The lower link of a panel's lifting arm has two aluminium side plates, 3.04 mm thick and 37.24 mm apart inside. They need joining into one stiff link.

Set the origin on the inner pivot, x along the link, z up. The outer pivot is at x = 488 mm. The side plates' lower edges are straight at z = −15 mm, from x = −12 to 500 mm. Around each pivot, bushes and a gas spring's eye take up a radius of 8 mm between the plates. Beyond each pivot, 54 mm away, stands an upright tube of 69.85 mm diameter, and the link tilts 25° up and down between them.

The panel may be shoved sideways with 100 N at the outer pivot. Six a year, white like the rest of the arm.

A flat strip along the lower edges turns the two plates into a channel. It's 6061-T6 like them, 3.04 mm thick so that both sides of the weld heat alike, and laser-cut to 37.24 mm wide to drop between them.

Its lower face is flush with the plates' edges at z = −15 mm. That puts its upper face at −12 mm, 4 mm clear of the spring's eye.

It runs from x = −10 to 498 mm, 2 mm short of the plates at each end. The middle of the strip is what comes nearest to the round tubes. At 25° its end still clears them by 3.7 mm; flush with the plates it would have 1.9 mm.

The 100 N shove puts less than 1 MPa of shear into the strip. Its job is to keep the two plates from sliding past each other. It needs no holes or bends, and is painted with the welded link.

The part in build123d (millimetres):

```python
"""Boom bottom. x and y are the link's; z = 0 is the middle of the strip's thickness, 13.48 below the pivots."""

import math
from build123d import *

BOOM_L = 592
BOOM_FALL = 62
BOOM_W = 50
BOOM_T = 3.04
PIN_OUT = 54
BOOM_PLAY = 0.3
BOOM_LINK = math.hypot(BOOM_L - 2 * PIN_OUT, BOOM_FALL)
LOWER_LINK_W = BOOM_W - 2 * (BOOM_T + BOOM_PLAY)


def block(x0, x1, y0, y1, z0, z1, mode=Mode.ADD):
    with Locations(((x0 + x1) / 2, (y0 + y1) / 2, (z0 + z1) / 2)):
        Box(abs(x1 - x0), abs(y1 - y0), abs(z1 - z0), mode=mode)


def boom_strip(width):
    block(-10, BOOM_LINK + 10, BOOM_T - width / 2, width / 2 - BOOM_T, -BOOM_T / 2, BOOM_T / 2)


with BuildPart() as part:
    boom_strip(LOWER_LINK_W)

result = part.part
```
